Staff lift this hood off a driverless stacker to reach its emergency controls, and 60 are made a year. Taking x from the truck's front and heights from the deck, it sits on a foam seal squeezed to 4 mm that is 790 mm wide from x 99 to 363 and 690 mm wide from there to 578, because a battery plug's handle needs hand room outside it; at the rear it meets a fixed panel 650 mm wide and 132 mm high, whose roof line rises 4.5° and whose flange takes two tongues that hold the hood's rear down. Leads inside reach 97 mm up at x 400, a lock screw 215 mm left of centre crosses it at x 130, leaning 30.4° from upright, and it carries a bow handle (112 mm centres), two lamps in front and a 22 mm stop button on each side at x 530, 95 mm up.

At 60 a year a moulded hood wouldn't repay its mould, so this one is 2 mm DC01, laser-cut and folded. Its open mitres are welded and ground before coating.

The front rises at 30.4°, square to the lock screw, from x 95, 4 mm ahead of the seal, to 108 mm above the deck at x 272. The roof then climbs at 4.5° to 132 mm and meets the rear panel flush. The two tongues are separate pieces, welded under its rear edge, and aren't in the model. At x 400 its inner face is about 116 mm up, well over the leads.

Behind x 323 the roof steps in from about 359 to 328 mm either side of the centre, and the sides below lean in slightly. That leaves the plug's handle free, so the battery can be unplugged with the hood on. The steps stay open in the folding and are closed by small welded plates.

Lamps, handle and lock have their holes on the front slope, where people approach. Each side has a 22.3 mm hole for its stop button.

The model, in CadQuery:

```python
"""Hood. Its open mitres are welded and ground flush.

x runs from the truck's front, z up from the floor, with the deck at BODY_TOP; -y is left.
"""

from math import atan2, degrees, hypot, tan
import cadquery as cq

FRONT = (-1, 0, 0)
LEFT = (0, -1, 0)
SIDES = (-1, 1)  # left, right
CLEAR = {3: 3.4, 4: 4.5, 5: 5.5, 6: 6.6, 8: 9, 10: 11, 12: 13.5, 16: 17.5}  # ISO 273 medium
PANEL_HOLE = 22.3  # IEC 60947-5-1 push buttons
HALF_W = 395
BODY_TOP = 1050
CORNER = 95
SKIN = 2
BAY_X = 360
HOOD_GAP = 4
HOOD_Z = BODY_TOP + HOOD_GAP
BROW_X, BROW_Y, BROW_Z = 272, 360, 1158
HOOD_END, HOOD_TOP = 578, 1182
STEP_X = 323  # where the top narrows for the plug's handle
NARROW_Y = (345, 325)  # at the foot, at the top
HANDLE_S, HANDLE_PITCH = 50, 112
LOCK_AT = (215, 40)
LAMP_AT = (345, 124)
LAMP_PITCH = 80
STOP_AT = (530, 1145)


def seat(point, normal, across):
    """A place on a face: z points out of it."""
    return cq.Location(cq.Plane(origin=point, xDir=across, normal=normal))


def turn(axis, angle):
    return cq.Location((0, 0, 0), axis, angle)


def flank(side, x, z, y):
    """A place on a face that looks to the left or right; its y points up."""
    return seat((x, side * y, z), (0, side, 0), (-side, 0, 0))


def hood_z(x):
    return BROW_Z + (x - BROW_X) * (HOOD_TOP - BROW_Z) / (HOOD_END - BROW_X)


def wide_y(z):
    return HALF_W + (z - HOOD_Z) * (BROW_Y - HALF_W) / (BROW_Z - HOOD_Z)


def narrow_y(z):
    return NARROW_Y[0] + (z - HOOD_Z) * (NARROW_Y[1] - NARROW_Y[0]) / (HOOD_TOP - HOOD_Z)


HOOD_SLOPE = degrees(atan2(BROW_Z - HOOD_Z, BROW_X - CORNER))
HOOD_LEAN = degrees(atan2(NARROW_Y[0] - NARROW_Y[1], HOOD_TOP - HOOD_Z))
LAMP_SKEW = degrees(atan2(HALF_W - BROW_Y, hypot(BROW_X - CORNER, BROW_Z - HOOD_Z)))
SLOPE = seat((CORNER, 0, HOOD_Z), FRONT, LEFT) * turn((1, 0, 0), HOOD_SLOPE - 90)
LAMPS = [SLOPE * cq.Location((-s * LAMP_AT[0], LAMP_AT[1], 0)) * turn((0, 0, 1), -s * LAMP_SKEW) for s in SIDES]
STOPS = [flank(s, *STOP_AT, narrow_y(STOP_AT[1])) * turn((1, 0, 0), -HOOD_LEAN) for s in SIDES]
HANDLE_AT = [(k * HANDLE_PITCH / 2, HANDLE_S) for k in SIDES]
LAMP_HOLES = [(0, k * LAMP_PITCH / 2) for k in SIDES]


def bore(d, place, at=((0, 0),)):
    """Cutters through the skin, along z of a place."""
    return cq.Workplane(cq.Plane(place)).pushPoints(list(at)).circle(d / 2).extrude(2 * SKIN, both=True)


def polygon_face(points):
    return cq.Face.makeFromWires(cq.Wire.makePolygon(points, close=True))


def is_inside(face, point, tolerance):
    return face.distance(cq.Vertex.makeVertex(*point.toTuple())) <= tolerance


def folded(t, r, *facets):
    """Sheet of thickness t, bent to the inside radius r. A facet lists the corners of its show face: the first
    runs anticlockwise, and each later one starts with the edge on which it is bent from an earlier one."""
    facets = [[cq.Vector(p) for p in facet] for facet in facets]
    sharp = [polygon_face(facet) for facet in facets]
    flats, bends = list(sharp), []
    normals = [sum((a.cross(b) for a, b in zip(facets[0], facets[0][1:] + facets[0][:1])), cq.Vector()).normalized()]

    def inward(k, a, b):
        way = sharp[k].normalAt().cross(b - a).normalized()
        return way if is_inside(sharp[k], (a + b) * 0.5 + way * 0.2, 1e-4) else way * -1

    def trim(k, a, b, depth):
        """Sets a facet back from an edge, with a relief where the sheet goes on beside it."""
        way = inward(k, a, b)
        for end, along in ((a, (a - b).normalized()), (b, (b - a).normalized())):
            goes_on = is_inside(sharp[k], end + along * (3 * t) + way * 0.01, 1e-4)
            cuts = [((a + b) * 0.5, end + along * (t if goes_on else 4 * (depth + t)), depth)]
            if goes_on:
                cuts.append((end, end + along * t, depth + t))
            for p, q, deep in cuts:
                rest = flats[k].cut(polygon_face([p, q, q + way * deep, p + way * deep]))
                flats[k] = max(rest.Faces(), key=lambda face: face.Area())

    for k, facet in enumerate(facets[1:], 1):
        for n, (a, b) in enumerate(zip(facet, facet[1:] + facet[:1])):
            for j in [j for j in range(k) if all(is_inside(sharp[j], a + (b - a) * f, 1e-3) for f in (0.3, 0.7))][:1]:
                out, onward = inward(j, a, b) * -1, inward(k, a, b)
                angle = out.getAngle(onward)
                if n == 0:
                    axis, away = out.cross(onward).normalized(), onward.dot(normals[j]) < 0
                    normals.append(onward.cross(axis) if away else axis.cross(onward))
                    setback = (r + t * away) * tan(angle / 2)
                    bends.append((j, k, a - out * setback, a + onward * setback, (b - a).dot(axis), axis, angle, away))
                else:
                    setback = t * tan(angle / 2) + 0.2  # an open corner
                trim(j, a, b, setback)
                trim(k, a, b, setback)

    solids = [cq.Solid.extrudeLinear(flat, normal * -t) for flat, normal in zip(flats, normals)]
    for j, k, start, end, length, axis, angle, away in bends:
        spans = [sorted((0, length))]
        for flat, line in ((flats[j], start), (flats[k], end)):
            corners = [v.Center() - line for v in flat.Vertices()]
            along = [v.dot(axis) for v in corners if v.cross(axis).Length < 1e-4]
            spans.append((min(along), max(along)))
        low, high = max(span[0] for span in spans), min(span[1] for span in spans)
        low, high = low + (low > spans[0][0] + 1e-4) * t / 2, high - (high < spans[0][1] - 1e-4) * t / 2
        p, q, through = start + axis * low, start + axis * high, normals[j] * -t
        centre = start - normals[j] * (r + t if away else -r)
        section = polygon_face([p, q, q + through, p + through])
        solids.append(cq.Solid.revolve(section, degrees(angle), centre, centre + axis))
    return cq.Workplane(obj=solids[0].fuse(*solids[1:], tol=1e-4).clean())


def top(x, y_of, s):
    return x, s * y_of(hood_z(x)), hood_z(x)


def foot(x, y, s):
    return x, s * y, HOOD_Z


half = [(BROW_X, wide_y), (STEP_X, wide_y), (STEP_X, narrow_y), (HOOD_END, narrow_y)]
roof = [top(x, y_of, -1) for x, y_of in half] + [top(x, y_of, 1) for x, y_of in half[::-1]]
slope = [top(BROW_X, wide_y, 1), top(BROW_X, wide_y, -1), foot(CORNER, HALF_W, -1), foot(CORNER, HALF_W, 1)]
cheeks = [[foot(CORNER, HALF_W, s), top(BROW_X, wide_y, s), top(STEP_X, wide_y, s), foot(BAY_X, HALF_W, s)] for s in SIDES]
sides = [[top(STEP_X + SKIN, narrow_y, s), top(HOOD_END, narrow_y, s), foot(HOOD_END, NARROW_Y[0], s), foot(BAY_X + SKIN, NARROW_Y[0], s)] for s in SIDES]

part = folded(SKIN, SKIN, roof, slope, *cheeks, *sides)
for stop in STOPS:
    part = part.cut(bore(PANEL_HOLE, stop))
part = part.cut(bore(CLEAR[6], SLOPE, HANDLE_AT + [LOCK_AT]))
for lamp in LAMPS:
    part = part.cut(bore(CLEAR[4], lamp, LAMP_HOLES)).cut(bore(10, lamp))

result = part
```
